- Holds a drone's video aerial upright behind a radio box.
- Datum: midway between two M3 screws, 38 mm apart across the craft, that already hold the box. This part goes under their 5.7 mm heads, on flat seats.
- The box's rear face is 15 mm behind the datum.
- Round rail clamps rise 4.1 mm outboard of each screw.
- Aerial: hangs 110 mm down from an SMA bulkhead jack with a 6.35 mm thread and an 8 mm hexagon. Its head is 10 mm across and must clear the box by at least 5 mm.
- Aerial and jack weigh 13 g; rotor vibration all the time.
- Outdoors. 200 a year.

The load is tiny, so the part has to be stiff against vibration, and thin enough to go under screws that are there already. A flat piece of 1.9 mm 7075 aluminium does it, laser-cut and anodised, with no bend.

The jack sits 26 mm behind the screws. With the box ending at 15 mm and the aerial's head 5 mm in radius, 6 mm stays clear.

Two tapered arms run from the jack to the screws in a V. A single arm to one screw could swing about it; the V can't. Each arm is 32 mm long between hole centres and widens toward the jack.

The eye is 13 mm across round a 6.5 mm hole, so the 8 mm hexagon has a full seat. The ears are 7 mm across, enough for the screw heads, and stay 0.6 mm clear of the rail clamps. Their holes are 3.2 mm.

The part in build123d (millimetres):

```python
"""Aerial bracket. Lies under the two rear saddle screws; the video aerial's jack is at the origin."""

from math import acos, atan, cos, degrees, hypot, radians, sin
from build123d import *

M3_CLEAR = 3.2
PLATE_T = 1.9
RAIL_X = 30
SMA_HOLE = 6.5
REPEATER_Y = 135
SADDLE_AT = 23
SADDLE_SCREW = 11
AERIAL_Y = 184
AERIAL_EYE = 13
AERIAL_EAR = 7


def turned(point, angle):
    """A point of the plane, turned about the origin."""
    a = radians(angle)
    return (point[0] * cos(a) - point[1] * sin(a), point[0] * sin(a) + point[1] * cos(a))


def strap(near, far, length):
    """Two round ends, the near one at the origin and the far one along x, joined by straight flanks."""
    angle = degrees(acos((near - far) / 2 / length))
    a, b = turned((near / 2, 0), angle), turned((far / 2, 0), angle)
    with BuildSketch(mode=Mode.PRIVATE) as outline:
        Circle(near / 2)
        with Locations((length, 0)):
            Circle(far / 2)
        Polygon((a[0], -a[1]), (length + b[0], -b[1]), (length + b[0], b[1]), a, align=None)
    return outline.sketch


x, y = RAIL_X - SADDLE_SCREW, REPEATER_Y + SADDLE_AT - AERIAL_Y
with BuildPart() as bracket:
    with BuildSketch():
        for side in (-1, 1):
            add(strap(AERIAL_EYE, AERIAL_EAR, hypot(x, y)), rotation=side * degrees(atan(-x / y)) - 90)
    extrude(amount=PLATE_T)
    Hole(SMA_HOLE / 2)
    with Locations((-x, y), (x, y)):
        Hole(M3_CLEAR / 2)

result = bracket.part
```
